This part hangs one end of a chair's folding side table on its hinge, and swings with the table through 85 degrees. From the hinge axis outward: the pivot is a fixed nylon collar, 9 mm across, with 3 mm between its shoulder and a washer. The table's rim has 4.3 mm holes at 47 and 72 mm, level with the axis when the table is raised. The rim's outer face lies 0.5 mm inside the washer's end of that 3 mm gap, and it is flat only from 8.5 mm below the axis to 11.5 mm above. With 50 N on the table's outer edge the collar pulls with 102 N along the part and 75 N across it. It works in rain and grit, and 120,000 are made a year.

The rim's face and the collar's gap lie in one plane, so a flat strip does the job without a bend. It is 2 mm S355 steel, blanked in a progressive die, tumbled and powder coated.

The lower edge of the flat face sets the width: 16 mm puts the edge 8 mm below the axis, 0.5 mm clear of the 8.5 mm limit. The ends are round, so the strip is 88 mm long over all.

The pivot hole is 9.3 mm, which leaves room for the coat and 3.3 mm of steel round it. Two 4.3 mm holes match the rim.

The crosswise load bends the strip at the first rivet: 75 N x 47 mm = 3.5 Nm, or 42 MPa. In the 3 mm gap it has 0.5 mm of play at each face before coating. That lets the table shift a little endways, but two straps on one axis then don't bind.

The model, in CadQuery:

```python
"""Hinge strap. It runs along +y from the hinge axis."""

import cadquery as cq

SMALL_RIVET = 4
HOLE_PLAY = 0.3
SMALL_HOLE = SMALL_RIVET + HOLE_PLAY
BUSH_D = 9
STRAP_W = 16
STRAP_RIVETS = (47, 72)
PLATE = 2
STRAP_HOLES = [(0, BUSH_D + HOLE_PLAY), *[(y, SMALL_HOLE) for y in STRAP_RIVETS]]
holes = STRAP_HOLES
width = STRAP_W
thickness = PLATE

strip = (
    cq.Workplane("XY")
    .center(0, holes[-1][0] / 2)
    .slot2D(holes[-1][0] + width, width, 90)
    .extrude(thickness)
)
for y, d in holes:
    strip = strip.cut(cq.Workplane("XY").center(0, y).circle(d / 2).extrude(thickness))

result = strip
```
